Needed: 320 a year of the bars that guide a track idler's sliding yoke from above and below, four in each track unit.

Datum: x from the track's middle, y rearward, z from the ground. The yoke's arms lie at x = 41.5 to 61.5 on each side and z = 277 to 367. They slide along y, with 0.5 mm of play above and below. The guard plate that holds the bars has its inner face at x = 102 and runs from y = -170 to an end plate at y = 165.

A track tensioner 122 mm across, centred on x = 0 and z = 322, must pass between the bars at assembly. On the guard's outside, at y = 40 and z = 305, sits a lashing ring that may pull outward with 20 kN. Mud and grit get everywhere.

A straight bar is enough, so it is sawn from 60 × 15 flat bar in S355 and welded to the guard and, at its rear end, to the end plate.

The 60 mm width bridges from the guard at x = 102 to x = 42, over practically the whole arm. It can't go much further in: at x = 42 the tensioner reaches 44.2 mm from its axis and the bar begins at 45.5. At x = 40 they would touch.

The yoke alone would need a shorter bar. This one is 325 mm long, from y = -160 back to the end plate, so that it also ribs the guard behind the lashing ring. The ring pulls 125 mm ahead of the end plate, which gives 2.5 kN m. The lower bar is nearer and takes about two thirds of it. With a section modulus of 15 × 60² / 6 = 9,000 mm³ that is roughly 180 MPa, without counting the guard plate.

The part in CadQuery (millimetres):

```python
"""Yoke guide. It runs back to the end plate, and so ribs the guard behind the lashing ring.
Drawn from the middle of its rear end: x lies across the track, y up and z forward"""

import cadquery as cq

BEAM_Y = (175, 1530)
END_T = 10
GUIDE_T = 15
GUIDE_Y = (-160, 30)
GUIDE_WIDTHS = (60, 40)  # bars over and under the yoke's arms, and beside them

length = GUIDE_WIDTHS[0]
width = GUIDE_T
thickness = BEAM_Y[0] - END_T - GUIDE_Y[0]

result = cq.Workplane("XY").rect(length, width).extrude(thickness)
```
